A handwheel stands well away from its small jack, and a 25 mm steel tube around the shaft carries the weight of a hand on the wheel. This part fixes the tube to the jack's flat side, square to it and in line with the worm. The side is 80 mm wide and 62 mm high, with the worm at mid-height and 24 mm from one end, and has room for four M5 threads around it. The shaft in the tube is 18 mm thick. Its bearing, 136 mm from the jack's face, is pushed sideways with 370 N when someone leans on the handle. The tube must come off with the part, to free the shaft. Dry indoor floor, 40 a year.

The sideways push becomes a tilting moment at the jack: 370 N × 136 mm = 50 N m. A square plate with a screw in each corner takes that from any direction.

It is laser cut from 6 mm S235, 44 × 44 mm, with the four holes on a 32 mm square. Tilting about its lower edge, the plate pulls on the two upper screws at a distance of 38 mm, with about 0.7 kN each. That is light for M5.

The middle hole is 25.2 mm, so the tube slips in and is centred. The hole doesn't hold it square: 0.2 mm of play in 6 mm of plate lets the tube lean by over 4 mm at the bearing, and the shaft would bind. A jig must hold the tube square to the plate while it is welded, and it is checked again when cold. S235 welds easily. The corners have a 5 mm radius.

CAD program (CadQuery, mm):

```python
"""Outrigger flange. x points out of the jack along the worm; the jack's face is at x = 36, and the worm's axis at y = 25, z = 45."""

import cadquery as cq

CLEAR = {4: 4.5, 5: 5.5, 6: 6.6, 8: 9, 10: 11, 16: 17.5}
SHEET = 6
TRIM_W = 72
TRIM_WORM = (25, 45)
OUTRIGGER_D = 25
OUTRIGGER_FLANGE = 44
OUTRIGGER_HOLES = 16

plate = (
    cq.Workplane("YZ", origin=(TRIM_W / 2, *TRIM_WORM))
    .rect(OUTRIGGER_FLANGE, OUTRIGGER_FLANGE)
    .extrude(SHEET)
    .edges("|X")
    .fillet(5)
    .faces(">X")
    .workplane()
    .hole(OUTRIGGER_D + 0.2)
    .rarray(2 * OUTRIGGER_HOLES, 2 * OUTRIGGER_HOLES, 2, 2)
    .hole(CLEAR[5])
)

result = plate
```
